We need the driven gear between a servo motor and the pinion shaft that rolls a robot's forearm, 300 a year, cut in a shop that can't grind teeth. It meets a 28-tooth gear of module 1 and 20°, 10 mm wide, at 55 mm centres that may close by 0.10 mm, and passes on 4.7 N m, 14 at peak, at about 1560 rpm in grease. The shaft is 25 mm with a key 5 mm wide standing 2 mm proud; the gear is clamped between a shoulder and a bearing's inner ring 13 mm above it, the mating teeth run from 1.5 to 11.5 mm above that shoulder, and the casing leaves a round pocket of 86 mm.

Centres of 55 mm with 28 teeth of module 1 call for 82 teeth, a ratio of 2.93. The tip circle is 84 mm, which leaves 1 mm to the pocket's wall.

I hob it in quenched and tempered 42CrMo4, so the teeth need no grinding afterwards. At peak the tooth force is 14 / 0.041 ≈ 340 N, or about 80 MPa at the root over the 10 mm of contact. Each tooth is 0.04 mm thin; with the same on the mating gear, the 0.08 mm of play exceeds the 0.07 mm that closing centres take up.

The teeth are 12 mm wide and cover the mating gear on both sides. A 34 mm hub stands 1 mm above them, so that only it touches the bearing's inner ring. The bore is ground to 25 H6, with a 5 mm keyway.

The model, in build123d:

```python
"""J4 wheel."""

from math import acos, cos, pi, radians, sin, tan
from typing import NamedTuple
from build123d import *

X = Vector(1, 0, 0)
Y = Vector(0, 1, 0)
Z = Vector(0, 0, 1)
KEY = {14: (5, 5, 3), 19: (6, 6, 3.5), 24: (8, 7, 4), 25: (5, 5, 3)}  # DIN 6885 by shaft: width, height, depth in the shaft; the last shaft is thick for stiffness alone


class Bore(NamedTuple):
    """A round seat. rough: the diameter that is open already; lead: the chamfer of a fit; island: a spigot left standing."""

    points: list
    out: Vector
    d: float
    depth: float
    rough: float = 0
    lead: float = 0
    island: float = 0


class Pocket(NamedTuple):
    """A pocket inside the corners. lead: the chamfer of its mouth; rough: the width that is open already."""

    points: list
    out: Vector
    radius: float
    depth: float
    lead: float = 0
    rough: float = 0


class Facing(NamedTuple):
    """A face that stands free: all inside the corners is taken off."""

    points: list
    out: Vector
    depth: float


class Groove(NamedTuple):
    """An undercut ring between two diameters, open toward the first."""

    points: list
    out: Vector
    mouth: float
    root: float
    depth: float


def across(out):
    """The direction from which angles about out are counted."""
    return Y if abs(out.X) > 0.999 else (X - out * out.X).normalized()


def standing(point, out=Z, side=None):
    """The place of a piece that stands on the point with its z along out and its x toward side."""
    return Plane(Vector(point), side or across(out), out).location


def square(centre, out, length, width=0, side=None):
    u = side or across(out)
    return [Vector(centre) + u * a * length / 2 + out.cross(u) * b * (width or length) / 2 for a, b in ((-1, -1), (1, -1), (1, 1), (-1, 1))]


def inset(corners, by):
    """The polygon with each side moved inward."""
    points = [Vector(*p) for p in corners]
    hand = 1 if sum(a.cross(b).Z for a, b in zip(points, points[1:] + points[:1])) > 0 else -1
    moved = []
    for before, p, after in zip(points[-1:] + points, points, points[1:] + points[:1]):
        m, n = Z.cross(p - before).normalized() * hand, Z.cross(after - p).normalized() * hand
        moved.append(tuple(p + (m + n) * by / (1 + m.dot(n)))[:2])
    return moved


def seen_from(place, *features):
    """Features that are given in a link's frame, in the frame of a piece at that place."""
    plane = Plane(place)
    return [f._replace(points=[plane.to_local_coords(p) for p in f.points], out=plane.to_local_coords(plane.origin + f.out)) for f in features]


def stepped(outside, inside=(), start=0, edge=0.5, drilled=False):
    """The half section of a turned piece. Steps are (diameter, length), or (from, to, length) for a cone; square edges are broken."""
    sides = []
    for steps in (outside, inside or [(0, sum(step[-1] for step in outside))]):
        z, side = start, []
        for *diameters, length in steps:
            side += [p for p in ((diameters[0] / 2, z), (diameters[-1] / 2, z + length)) if p not in side]
            z += length
        sides.append(side)
    points, profile = [Vector(*p) for p in sides[0] + sides[1][::-1]], []
    for before, p, after in zip(points[-1:] + points, points, points[1:] + points[:1]):
        a, b = before - p, after - p
        cut = min(edge, a.length * 0.4, b.length * 0.4)
        sharp = cut and p.X and not (drilled and (p.X, p.Y) in sides[1]) and b.normalized().cross(a.normalized()).Z > 0.999
        profile += [p + a.normalized() * cut, p + b.normalized() * cut] if sharp else [p]
    return [(round(p.X, 3), round(p.Y, 3)) for p in profile]


class Taper(NamedTuple):
    """A taper roller bearing. cup: the outer ring's width; inset: from its back to the inner ring."""

    bore: float
    outside: float
    width: float
    cup: float
    inset: float = 0


CROSS_BEARING = Taper(25, 47, 15, 11.5)
NECK_BEARING = CROSS_BEARING
WRIST_MODULE = 1
J4_WHEEL_TEETH = 82
BACKLASH = 0.04  # of the module comes off the teeth of each spur gear. They are finish-hobbed in quenched and tempered bar, not hardened and ground
J4_CUPS, J4_WHEEL_LEVEL = (10, 36), -18  # above the casing's face that carries the shaft's bearing housing: the backs of the two bearings' outer rings; the wheel's underside, which rests on the shaft's shoulder and is z = 0 in this model


def tip(module, teeth):
    return module * (teeth + 2)


J4_WHEEL_WIDTH, J4_WHEEL_LENGTH = 12, J4_CUPS[0] - NECK_BEARING.width - J4_WHEEL_LEVEL
J4_WHEEL_PROFILE = stepped([(tip(WRIST_MODULE, J4_WHEEL_TEETH), J4_WHEEL_WIDTH), (34, J4_WHEEL_LENGTH - J4_WHEEL_WIDTH)], [(NECK_BEARING.bore, J4_WHEEL_LENGTH)])


def outline(corners, radius=0):
    """A closed wire round the corners, rounded by one radius or by one for each."""
    points = [Vector(p) for p in corners]
    if not radius:
        return Wire.make_polygon(points)
    radii = radius if isinstance(radius, list) else [radius] * len(points)
    arcs = []
    for before, p, after, r in zip(points[-1:] + points, points, points[1:] + points[:1], radii):
        a, b = (before - p).normalized(), (after - p).normalized()
        half = acos(a.dot(b)) / 2
        arcs.append((p + a * r / tan(half), p + (a + b).normalized() * r * (1 / sin(half) - 1), p + b * r / tan(half)))
    return Wire([e for arc, following in zip(arcs, arcs[1:] + arcs[:1]) for e in (Edge.make_three_point_arc(*arc), Edge.make_line(arc[2], following[0]))])


def prism(corners, way, radius=0):
    return Solid.extrude(Face(outline(corners, radius)), way)


def half_section(profile):
    return Face(Wire.make_polygon([(r, 0, z) for r, z in profile]))


def skin(plane, stations):
    """A body lofted through (level, corners, radius, blend) stations: straight between them, and rounded over blend at each."""
    rows = [([Vector(*p, level) for p in corners], r if isinstance(r, list) else [r] * len(corners)) for level, corners, r, _ in stations]

    def mix(a, b, share):
        return tuple([u + (v - u) * share for u, v in zip(*pair)] for pair in zip(a, b))

    def toward(a, b, length):
        return mix(a, b, min(length / max((q - p).length for p, q in zip(a[0], b[0])), 0.48))

    spans, start = [], rows[0]
    for before, row, after, (*_, blend) in zip(rows, rows[1:], rows[2:], stations[1:]):
        first, last = toward(row, before, blend), toward(row, after, blend)
        spans += [[start, first]] + [[first, mix(mix(first, last, 0.5), row, 0.5), last]] * bool(blend)
        start = last
    spans.append([start, rows[-1]])
    sides = [face for span in spans for face in Shell.make_loft([outline(*row) for row in span], len(span) == 2).faces()]
    return plane.location * Solid(Shell(sides + [Face(outline(*rows[0])), Face(outline(*rows[-1]))])).fix()


def pocket_mouth(f):
    place = standing(f.points[0], f.out)
    corners = [(p.X, p.Y) for p in seen_from(place, f)[0].points]
    return skin(Plane(place), [(-f.lead, corners, f.radius, 0), (0, inset(corners, -f.lead), f.radius + f.lead, 0)])


def cutters(feature):
    """What a machined feature takes away."""
    f, depth = feature, feature.depth
    if isinstance(f, (Pocket, Facing)):
        well = prism([p + f.out * 0.02 for p in f.points], -f.out * (depth + 0.02), getattr(f, "radius", 0))
        return [well, pocket_mouth(f)] if getattr(f, "lead", 0) else [well]
    if isinstance(f, Groove):
        profile = [(f.mouth / 2, 0), (f.root / 2, 0), (f.root / 2, -depth), (f.mouth / 2, -depth)]
    elif isinstance(f, Bore) and f.island:
        profile = [(f.island / 2 - f.lead, 0), (f.d / 2, 0), (f.d / 2, -depth), (f.island / 2, -depth)] + [(f.island / 2, -f.lead)] * bool(f.lead)
    elif isinstance(f, Bore):
        profile = [(0, 0), (f.d / 2 + f.lead, 0)] + [(f.d / 2, -f.lead)] * bool(f.lead) + [(f.d / 2, -depth), (0, -depth)]
    else:
        drill = {"tapped": tap_drill(f), "reamed": f.d - 0.2}.get(f.kind, f.d)
        full = {"tapped": f.thread, "reamed": depth - 1}.get(f.kind, 0)
        point = 0 if f.kind == "flat" or drill > 25 else drill / 2 / tan(radians(70))
        profile = [(0, 0), (f.d / 2, 0)] + [(f.d / 2, -full), (drill / 2, -full)] * bool(full) + [(drill / 2, -depth), (0, -depth - point)]
    cutter = Solid.revolve(half_section(profile), 360, Axis.Z)
    return [standing(p, f.out) * cutter for p in f.points]


def tap_drill(holes):
    core = holes.d - holes.pitch
    return round(core + 0.01, 1) if core < 13 else round(core * 2 - 0.01) / 2


def machine(features):
    """Cuts the features from the piece that is being built."""
    add([cutter for feature in features for cutter in cutters(feature)], mode=Mode.SUBTRACT)


def flank(module, teeth, backlash=BACKLASH):
    """(radius, angle from the tooth's middle) along an involute of 20 degrees, from root to tip."""
    pitch, pressure = module * teeth / 2, radians(20)
    base, root = pitch * cos(pressure), pitch - 1.25 * module
    half = (pi / 2 - backlash) / teeth + tan(pressure) - pressure
    rolls = [(r, acos(min(base / r, 1))) for r in (root + 2.25 * module * k / 5 for k in range(6))]
    return [(r, half - tan(roll) + roll) for r, roll in rolls]


def keyway_top(shaft):
    _, height, depth = KEY[shaft]
    return shaft / 2 + height - depth + 0.3


def hub_keyway(shaft, start, end):
    return prism(square((keyway_top(shaft) / 2, 0, start), Z, keyway_top(shaft), KEY[shaft][0]), Z * (end - start))


profile = J4_WHEEL_PROFILE
module = WRIST_MODULE
teeth = J4_WHEEL_TEETH
width = J4_WHEEL_WIDTH
shaft = NECK_BEARING.bore
features = ()

sides = [[Vector(r * cos(2 * pi * k / teeth + way * a), r * sin(2 * pi * k / teeth + way * a)) for r, a in flank(module, teeth)] for k in range(teeth) for way in (-1, 1)]
gaps = []
for falling, rising in zip(sides[1::2], sides[2::2] + sides[:1]):
    rim = [falling[-1], falling[-1] * 1.02, rising[-1] * 1.02, rising[-1]]
    gaps.append(Face(Wire([Edge.make_spline(falling), *Wire.make_polygon(rim, False).edges(), Edge.make_spline(rising[::-1]), Edge.make_line(rising[0], falling[0])])))
with BuildPart() as gear:
    revolve(half_section(profile), Axis.Z)
    extrude(gaps, width, Z, mode=Mode.SUBTRACT)
    if shaft:
        add(hub_keyway(shaft, 0, 60), mode=Mode.SUBTRACT)
    if features:
        machine(features)

result = gear.part
```
